800,000 gears a year, eight for each car, all alike. They pass the drive along a straight row of gears in a housing that fills with water and sand when the toy swims.

- Module 0.8, 20 degrees, 5.6 mm face width throughout the row.
- One gear has to serve four places. Its neighbours are, by place: 35 teeth at 23.6 mm and its twin at 19.2 mm; two twins at 19.2 mm; a twin at 19.2 mm and 20 teeth at 17.6 mm; 20 teeth at 17.6 mm and 28 teeth at 20.8 mm.
- It turns on a fixed stainless pin, 2 mm in diameter.
- The housing's faces are 6.4 mm apart.
- Screw posts stand close by, so nothing may reach beyond an 11 mm radius.
- Each mesh carries up to 32 N, in both directions, at about 1,020 rpm.

Every centre distance in the list works out at 24 teeth, so one mould serves all places. The tips lie at a 10.4 mm radius, inside the limit.

I mould it in acetal, which runs on a steel pin without a bush, even wet. The two meshes push the same way across the row, so the pin takes 2 × 32 = 64 N. Over the 6 mm bore that is 64 / (2 × 6) = 5.3 MPa at peak, which acetal stands for short spells. The bore is 2.2 mm: 0.2 mm of play lets water and fine sand through instead of jamming.

The hub is 5 mm across and 6 mm long, so the teeth, 5.6 mm wide, never touch the housing, and 0.4 mm of end play remains. Both faces are cored out to a 1.8 mm web under a rim of 1.4 mm. Solid, the gear would sink and cool out of round.

CAD program (CadQuery, mm):

```python
"""Idler."""

import math
import cadquery as cq

WHEEL_M = 0.8
IDLER_Z = 24
BACKLASH = 0.15  # of the module, a pair
PIN_D = 2
GEAR_L = 6
GEAR_FACE = 5.6
GEAR_WEB = 1.8


def teeth(module, count, z0, z1):
    """A toothed disc, 20 degree involute; a tooth lies on +x."""
    pitch = module * count / 2
    base, root, tip = pitch * math.cos(math.radians(20)), pitch - 1.25 * module, pitch + module
    mid = (base + tip) / 2

    def involute(r):
        a = math.acos(min(base / r, 1))
        return math.tan(a) - a

    def at(r, k, side):
        half = module * (math.pi / 2 - BACKLASH / 2) / (2 * pitch) + involute(pitch) - involute(r)
        angle = 2 * math.pi * k / count + side * half
        return (r * math.cos(angle), r * math.sin(angle))

    profile = cq.Workplane("XY", origin=(0, 0, z0)).moveTo(*at(root, 0, -1))
    for k in range(count):
        if k > 0:
            profile = profile.lineTo(*at(root, k, -1))
        profile = (
            profile.lineTo(*at(base, k, -1))
            .threePointArc(at(mid, k, -1), at(tip, k, -1))
            .lineTo(*at(tip, k, 1))
            .threePointArc(at(mid, k, 1), at(base, k, 1))
            .lineTo(*at(root, k, 1))
        )
    return profile.close().extrude(z1 - z0)


def recess(r0, r1, z0, z1):
    """The ring that is cored out of a gear's face, from z0 down to its web."""
    return (
        cq.Workplane("XZ")
        .polyline([(r0, z0), (r1, z0), (r1 - 0.1, z1), (r0 + 0.1, z1)])
        .close()
        .revolve(360, (0, 0, 0), (0, 1, 0))
    )


count = IDLER_Z
hub_d = 5.4

face = (GEAR_L - GEAR_FACE) / 2
rim = WHEEL_M * (count / 2 - 1.25) - 1.4

gear = (
    teeth(WHEEL_M, count, face, face + GEAR_FACE)
    .cut(recess(hub_d / 2, rim, face, (GEAR_L - GEAR_WEB) / 2))
    .cut(recess(hub_d / 2, rim, face + GEAR_FACE, (GEAR_L + GEAR_WEB) / 2))
    .union(cq.Workplane("XY").circle((hub_d - 0.4) / 2).extrude(GEAR_L))  # thrust faces
    .cut(cq.Workplane("XY").circle((PIN_D + 0.2) / 2).extrude(GEAR_L))
)

result = gear.faces("<Z").edges(cq.selectors.RadiusNthSelector(0)).chamfer(0.3)
```
